- Needed: 20 a year, for the upright leg of a welded cradle that tilts a 400 kg workpiece through ±180°.
- Job: stiffen the leg's back plate on the workpiece side, and keep chips out of a cable slot in it.
- Datum: the tilt axis, square to the plate.
- Back plate: 25 mm thick, flat, 490 wide at the axis, rising 205 above it. Its cable slot is 30 wide and runs straight down from the axis.
- Deck: horizontal plate 400 wide, top face 312 below the axis; this part stands on it.
- Ten M16 cap screws hold the back plate to the gearbox on a 200 mm circle. Their heads are 24 across and 16 high, on this part's side. They need a socket, and a press anvil must reach the same circle.
- Load: 4 kN m bends the leg where it meets the deck; take half of it here.
- Metal dust and falling chips.

Half of 4 kN m on a plate 400 wide settles the thickness. At 25 mm the modulus is 400 x 25² / 6 = 41,700 mm³, so the stress is 48 MPa at the deck. At the foot of the screw circle, where the hole round the screws leaves 274 of width, it is 70 MPa. That leaves room for shock and for the welds, and it is the back plate's own thickness. The piece is cut by laser from S235, with no folds, and no machining but the four threads described below.

The outline follows the leg: 490 wide to 40 below the axis, then tapering to the deck's 400. The top corners have a radius of 200, which takes away metal that would only add swing.

A 280 hole surrounds the axis. The screw heads reach 224 across, so 28 is left all round for a socket or the anvil. The heads are 16 high and lie 9 below the front face.

Below the hole the plate is solid, so it covers the cable slot from there down to the deck. But the slot starts at the axis, and its upper 140 lies open in the hole: left open, it would let chips fall in and slide down behind the plate onto the cables. So the plate has four M6 threads, 12 deep, on a 300 circle round the axis, for a flat cover of 2 mm steel, 320 across, that is screwed on with M6 x 12 over a bead of sealant once the M16 screws and the cables are in. The threads lie at 45° to the slot. The lower two leave 273 of the plate's width at their height, so the 70 MPa stands. The cover is a piece of its own and is asked of the cradle's designer; the plate keeps chips out only with it on.

The model, in build123d:

```python
"""Cradle face."""

from collections import namedtuple
from build123d import *

Motor = namedtuple("Motor", "name what frame length circle screw pilot shaft reach grams")
MIDDLE_SERVO = Motor("Axis motor", "AC servo motor 100 mm, 2 kW, 8 N m, 6000 rpm, 400 V, with 24 V brake 10 N m and absolute encoder", 100, 215, 115, 8, 95, 19, 26, 7500)
Reducer = namedtuple("Reducer", "name what ratio case spigot output bore offset motor grams")
HOLLOW_GEAR = Reducer("Hollow reducer", "hollow cycloidal reducer 310 mm, 150:1, 1200 N m, with angular-contact main bearings and lip seal", 150, (310, 20, 286, 10, 8), (264, 50), (230, 35, 190, 12, 90), 52, 76, MIDDLE_SERVO, 23000)
PLATE = 25
FACED = 1
TILT_Z = 1210
TABLE_Z = 972
TABLE = (524, 40)
DECK_Z = TABLE_Z - TABLE[1] - HOLLOW_GEAR.output[1] + FACED
LEG = (490, 205, 200)
CRADLE_W = 400
HUB_RECESS = 280
COVER_CIRCLE, COVER_DRILL = 300, (5, 15)  # four M6 threads, 12 deep, for the cover over the recess; drill: diameter, depth
bottom = DECK_Z
opening = HUB_RECESS

w, top, r = LEG
deck = DECK_Z - TILT_Z
with BuildPart() as part:
    with BuildSketch() as outline:
        lower = [(CRADLE_W / 2, bottom - TILT_Z)] if bottom < DECK_Z else []
        half = [*lower, (CRADLE_W / 2, deck), (w / 2, -40), (w / 2, top)]
        Polygon(*half, *[(-x, y) for x, y in half[::-1]], align=None)
        fillet(outline.vertices().group_by(Axis.Y)[-1], r)
        Circle(opening / 2, mode=Mode.SUBTRACT)
        if lower:
            with Locations((0, (deck - 70) / 2)):
                SlotCenterToCenter(70 - deck, 30, 90, mode=Mode.SUBTRACT)  # cable way
    extrude(amount=PLATE)
    with BuildSketch(Plane.XY.offset(PLATE)):  # the cover's threads, drawn as drilled for tapping
        with PolarLocations(COVER_CIRCLE / 2, 4, 45):
            Circle(COVER_DRILL[0] / 2)
    extrude(amount=-COVER_DRILL[1], mode=Mode.SUBTRACT)

result = part.part
```
